- Upright of a hand truck's ladder frame; one piece must serve left and right. 16,000 a year, outdoors.
- Datum: foot, outer face, mid-depth.
- Braces enter from the inner side: a box 28.4 mm deep, riveted front and back at heights 786 and 846; flat bars, riveted in front at 314 and 550. Rivets are 5 mm, 16 mm in from the outer face.
- Foot: a nested channel 28.4 mm wide, which stiffens the rail up to 293, and M8 bolts at 13, 42 and 87.
- Outside the foot: an axle bracket's key, 15.4 mm wide, reaches 4 mm in.
- Top: a 27 mm handle tube, axis 20 mm in, is drawn outward by M6 bolts at 878 and 923 (4 kN each) and mustn't rock. The lower bolt's head, 10.5 mm across and 3.3 mm high, mustn't protrude.
- Load: 280 N backward on the handle at 1,144.

The neighbours all meet a constant section, so the rail is an extrusion in 6061-T6, sawn to 936 mm, drilled and anodised.

It is a channel 25 mm wide and 35 mm deep, open inward. Its 3 mm flanges leave 29 mm between them, 0.3 mm a side round the nested pieces. The outer face has a T-groove 4 mm deep, 16 mm wide at its mouth and 25 mm behind its lips, which guides the bracket's key and sinks the bolt head.

The web is 4 mm thick. A hollow of the tube's own radius, 1.5 mm deep, runs along it, so the bolts draw the handle into it and it can't rock. 2.5 mm of web remains there.

The worst section is at the lowest rivet holes: 280 N × 830 mm = 232 N m on about 2,400 mm³ gives 96 MPa, against a yield of 240 MPa. Rivet holes pass both flanges, so one drilling pattern serves both sides.

The part in CadQuery (millimetres):

```python
"""Rail."""

import cadquery as cq

EDGE_R = 0.5
FRAME_W, RAIL_W, RAIL_D, RAIL_L = 312, 25, 35, 936
RAIL_Z, WALL, WEB_T = 14, 3, 4  # the rail's lower end, the wall of all channels, and the rail's web
GROOVE_W, GROOVE_D, LIP = 16, 4, 2  # T-groove in the outer face
CRADLE = 1.5  # depth of a hollow along the web, into which the bolts draw the handle so that it can't rock
RAIL_X = FRAME_W / 2
WEB_X = RAIL_X - GROOVE_D - WEB_T
BRACE_Z = 328
BRACE_PITCH = 236
TOP_PITCH = 60
RIVET_HOLE = 5.1
RIVET_X = 140
BRACE_ZS = [BRACE_Z + i * BRACE_PITCH for i in (0, 1)]
TOP_ZS = [BRACE_Z + 2 * BRACE_PITCH + i * TOP_PITCH for i in (0, 1)]
M6_HOLE = 6.6
M8_HOLE = 8.5
PIVOT_Z, MAIN_BOLT_Z, HANDLE_BOLT_Z, BOLT_PITCH = 27, 56, 892, 45
MAIN_ZS = [MAIN_BOLT_Z, MAIN_BOLT_Z + BOLT_PITCH]
LOWER_ZS = [PIVOT_Z, *MAIN_ZS]  # all three clamp nose, rail and axle bracket; at a friction of 0.2 each face holds 220 N m
HANDLE_ZS = [HANDLE_BOLT_Z, HANDLE_BOLT_Z + BOLT_PITCH]
TUBE_D = 27
HANDLE_X = WEB_X + CRADLE - TUBE_D / 2


def symmetric(*half):
    """The corners (u, v) of half an outline, followed by their mirror images about the u axis."""
    return [*half, *[(u, -v) for u, v in reversed(half)]]


def bolt_holes(zs, diameter):
    """Cutters for holes along x at the heights zs."""
    return (
        cq.Workplane("YZ")
        .pushPoints([(0, z - RAIL_Z) for z in zs])
        .circle(diameter / 2)
        .extrude(RAIL_W + 1, both=True)
    )


out, inside, slot = RAIL_D / 2, RAIL_D / 2 - WALL, GROOVE_W / 2
section = symmetric(
    (-GROOVE_D, inside - LIP), (-LIP, inside - LIP), (-LIP, slot), (0, slot),
    (0, out), (-RAIL_W, out), (-RAIL_W, inside), (WEB_X - RAIL_X, inside),
)

# The groove and the inner corners, then the outer corners, then the ends of the flanges
rail = (
    cq.Workplane("XY")
    .polyline(section)
    .close()
    .extrude(RAIL_L)
    .edges("|Z")
    .edges(cq.selectors.BoxSelector((WEB_X - RAIL_X - 1, -inside - 1, 0), (1, inside + 1, RAIL_L)))
    .fillet(EDGE_R)
    .edges("|Z and >X and (>Y or <Y)")
    .fillet(WALL)
    .edges("|Z and <X")
    .fillet(1)
)

cradle = cq.Workplane("XY").center(HANDLE_X - RAIL_X, 0).circle(TUBE_D / 2).extrude(RAIL_L)
rail = rail.cut(cradle)

rail = rail.cut(bolt_holes(LOWER_ZS, M8_HOLE)).cut(bolt_holes(HANDLE_ZS, M6_HOLE))

# Rivet holes pass both flanges, so that one rail serves either side
rivet_holes = (
    cq.Workplane("XZ")
    .pushPoints([(RIVET_X - RAIL_X, z - RAIL_Z) for z in BRACE_ZS + TOP_ZS])
    .circle(RIVET_HOLE / 2)
    .extrude(RAIL_D, both=True)
)
result = rail.cut(rivet_holes)
```
